When an underwater vehicle is lifted by its handle, most of the pull should go straight into the hull. Wanted: the piece that ties the handle's two side plates to the hull's top screw. Heights are from the hull's axis.

- Side plates: inner faces 76 apart, each with an M3 screw at height 105.
- Hull: one M3 screw along the hull's axis direction, on the centreline at height 100.5. The piece bears on the front of the hull's flange there.
- Just ahead of that flange the shell has a radius of 95.5. Two ribs rise from it to 100.5 radius, 12° either side of the top. The piece must touch neither.
- Load: 94 N upward, shared by the side plates.
- It comes off whenever the hull is opened.
- 200 a year; fresh and sea water.

The pull makes this a short beam, held down in the middle and lifted at both ends: 94 × 76 / 4 = 1,790 N mm. I cut it by laser from 8 mm acrylic and drill the middle hole.

The top edge is straight, at height 114. The underside follows what lies below it: 96 in the middle, 99.6 over the ribs and 94 at the ends. The middle section is thus 18 high, less the 3.6 mm screw hole, and its lower edge sees about 6 MPa. The screw presses on the 2.7 mm strip below its hole, which adds about 4.

Each end has a slot with a pocket for an M3 locknut. The side plates' screws draw up on those nuts, and I cut no thread in the acrylic. The slots end 26 from the centreline, outside the raised part over the ribs, so they don't weaken the shallowest section. Three screws free the plate for service.

The part in CadQuery (millimetres):

```python
"""Nose plate. It ties both side plates to the hull's top screw, and so carries the handle's pull.

The sketch's y is height, and the hull's axis lies at y = HULL_Z, not at 0.
"""

import cadquery as cq

THICK_SHEET = 8
M3_HOLE = 3.6
SLOT_DEPTH, NUT_DEPTH, NUT_POCKET = 12, 5, (4.4, 5.8)  # T-slot for an ISO 10511 M3 locknut
HULL_Z = 158
FLANGE_T = 5
EAR_PITCH_R = 100.5
DORSAL_GAP = 76
NOSE_SCREW = (-FLANGE_T - THICK_SHEET / 2, 263)
NOSE_PLATE = [(13, 254, 2), (16, 257.6, 1), (25, 257.6, 1), (28, 252, 1), (DORSAL_GAP / 2, 252, 0), (DORSAL_GAP / 2, 272, 0)]


def rounded(corners, thickness):
    """A plate through (x, y, corner radius) points."""
    body = cq.Workplane("XY").polyline([c[:2] for c in corners]).close().extrude(thickness)
    for x, y, r in corners:
        if r:
            corner = cq.selectors.NearestToPointSelector((x, y, thickness / 2))
            body = body.edges("|Z").edges(corner).fillet(r)
    return body


def t_slot():
    """Screw slot and nut pocket, running from the plate's left edge along +x."""
    return (
        cq.Workplane("XY", origin=(-DORSAL_GAP / 2, NOSE_SCREW[1], 0))
        .rect(SLOT_DEPTH, M3_HOLE, centered=(False, True))
        .extrude(THICK_SHEET)
        .moveTo(NUT_DEPTH, 0)
        .rect(*NUT_POCKET, centered=(False, True))
        .extrude(THICK_SHEET)
    )


plate = rounded([*NOSE_PLATE, *[(-y, z, r) for y, z, r in NOSE_PLATE[::-1]]], THICK_SHEET)
slot = t_slot()
screw_hole = (
    cq.Workplane("XY")
    .moveTo(0, HULL_Z + EAR_PITCH_R)
    .circle(M3_HOLE / 2)
    .extrude(THICK_SHEET)
)

result = plate.cut(slot).cut(slot.mirror("YZ")).cut(screw_hole)
```
